This is the outer layer of a conical lampshade, the one that people see lit from within. It is glued all over to a stiff translucent liner whose outer face is 276.2 mm in diameter at the bottom, 125.9 at the top and 189.3 high, with one butted seam down its side. A binding tape will cover the layer's top and bottom edges and wrap round 3 mm wire rings just beyond them. A 100 W bulb burns about 55 mm inside, so the layer must stand warmth and spread the light evenly. The shop makes 2,000 shades a year and has no forming block for this cone.

Linen 0.5 mm thick gives a soft, even glow and takes glue well. The liner supplies the stiffness, so the cloth only has to lie smooth.

A cone unrolls flat, so the cover needs no stretching or block. It is cut as an arc-shaped blank with radii of about 375 and 171 mm over 133 degrees, then rolled onto the liner and glued. It follows the liner over its full slant of 204 mm and ends with it, short of the wire rings. The tape can then turn round each ring without a thick edge beneath it.

The cloth's own seam is set 15 degrees round from the liner's. Each layer then bridges the other's butted joint.

CAD program (FreeCAD, mm):

```python
"""Shade cover."""

from math import atan2, cos, degrees, radians, sin
import FreeCAD as App
import Part
from FreeCAD import Vector

SHADE_H = 196
SHADE_LOW_D = 279.4
SHADE_TOP_D = 127
CLOTH_T = 0.5
WALL_SHORT = 1.45
WIRE_D = 3
RIM_R, LINER_OUT = WIRE_D / 2 + CLOTH_T, WIRE_D / 2 - CLOTH_T
LOW_RING, TOP_RING = Vector(SHADE_LOW_D / 2 - RIM_R, 0, RIM_R), Vector(SHADE_TOP_D / 2 - RIM_R, 0, SHADE_H - RIM_R)
SHADE_LEAN = degrees(atan2(LOW_RING.x - TOP_RING.x, TOP_RING.z - LOW_RING.z))


def polar(length, angle):
    return Vector(length * cos(radians(angle)), 0, length * sin(radians(angle)))


def shade_side(out):
    """The ends of the slanted line that lies `out` from the rings' middles and stops at the rings."""
    short, normal = polar(WALL_SHORT, 90 + SHADE_LEAN), polar(out, SHADE_LEAN)
    return LOW_RING + normal + short, TOP_RING + normal - short


inner = LINER_OUT
outer = LINER_OUT + CLOTH_T

points = [*shade_side(outer), *shade_side(inner)[::-1]]
profile = Part.Face(Part.makePolygon(points + points[:1]))
layer = profile.revolve(Vector(0, 0, 0), Vector(0, 0, 1), 360)

result = layer
Part.show(result)
```
